A door is needed for the tailgate end of a camper cabinet, 300 a year, to sit flush in an opening 245 wide and 550 high with 20 mm corner radii, in a 15 mm panel, hinged on the right as seen from outside. Measured from the opening's hinge edge and mid-height, two stock concealed hinges have 35 mm cups, 11.5 deep, centred 24.5 in and 190 above and below; their screws are 48 apart, 6 further in. A push-button latch that needs a 20 mm through bore is centred 19 from the opposite edge and 221 above the middle, with two case screws 38 apart, 8 nearer the hinges; all six screws are 3.5 x 12 wood screws through 2 mm flanges; the door carries only itself and these fittings, in damp air.

Flush fitting in a 15 mm panel points to the same 15 mm birch plywood. The door is 239 x 544 mm, which leaves 3 mm all round, and its corners are 17 mm so that the gap stays even round the opening's 20 mm radii.

All machining is from the inner face, so the router needs one set-up. The cups are 11.5 deep and leave 3.5 mm of wood, so the outside stays whole there. Only the latch bore goes through. The screw pilots are 2.5 mm across and 11 deep, which leaves 4.

The board weighs about 1.3 kg. With its centre 122 mm from the hinge edge and the hinges 380 apart, the pull on the top hinge is 13 x 122 / 380 = 4 N, so two hinges are plenty.

The model, in FreeCAD:

```python
"""End door."""

import FreeCAD as App
import Part
from FreeCAD import Vector

PLY = 15
GAP, OPENING_R, SILL = 3, 20, 89
END_W, END_H = 245, 550
SCREW_PILOT = 2.5
METAL = 2  # flanges of the fittings
CUP_D, CUP_DEPTH, CUP_X, HINGE_PITCH = 35, 11.5, 24.5, 380
LATCH_BORE = 20
LATCH_EDGE, LATCH_Z = 19, 585


def pair(pitch):
    return -pitch / 2, pitch / 2


def holes(points, diameter, depth):
    return [
        Part.makeCylinder(diameter / 2, depth, Vector(x, y, PLY - depth))
        for x, y in points
    ]


width = END_W
height = END_H

LATCH_X, LATCH_Y = width - LATCH_EDGE, LATCH_Z - SILL - height / 2
CUPS = [(CUP_X, y) for y in pair(HINGE_PITCH)]
CUP_SCREWS = [(x + 6, y + dy) for x, y in CUPS for dy in pair(48)]
CASE_SCREWS = [(LATCH_X - 8, LATCH_Y + dy) for dy in pair(38)]

door = Part.makeBox(
    width - 2 * GAP, height - 2 * GAP, PLY, Vector(GAP, GAP - height / 2, 0)
)
corners = [e for e in door.Edges if e.BoundBox.ZLength > PLY / 2]
door = door.makeFillet(OPENING_R - GAP, corners)

result = door.cut(
    holes(CUPS, CUP_D, CUP_DEPTH)
    + holes([(LATCH_X, LATCH_Y)], LATCH_BORE, PLY)
    + holes(CUP_SCREWS + CASE_SCREWS, SCREW_PILOT, 12 - METAL + 1)
)
Part.show(result)
```
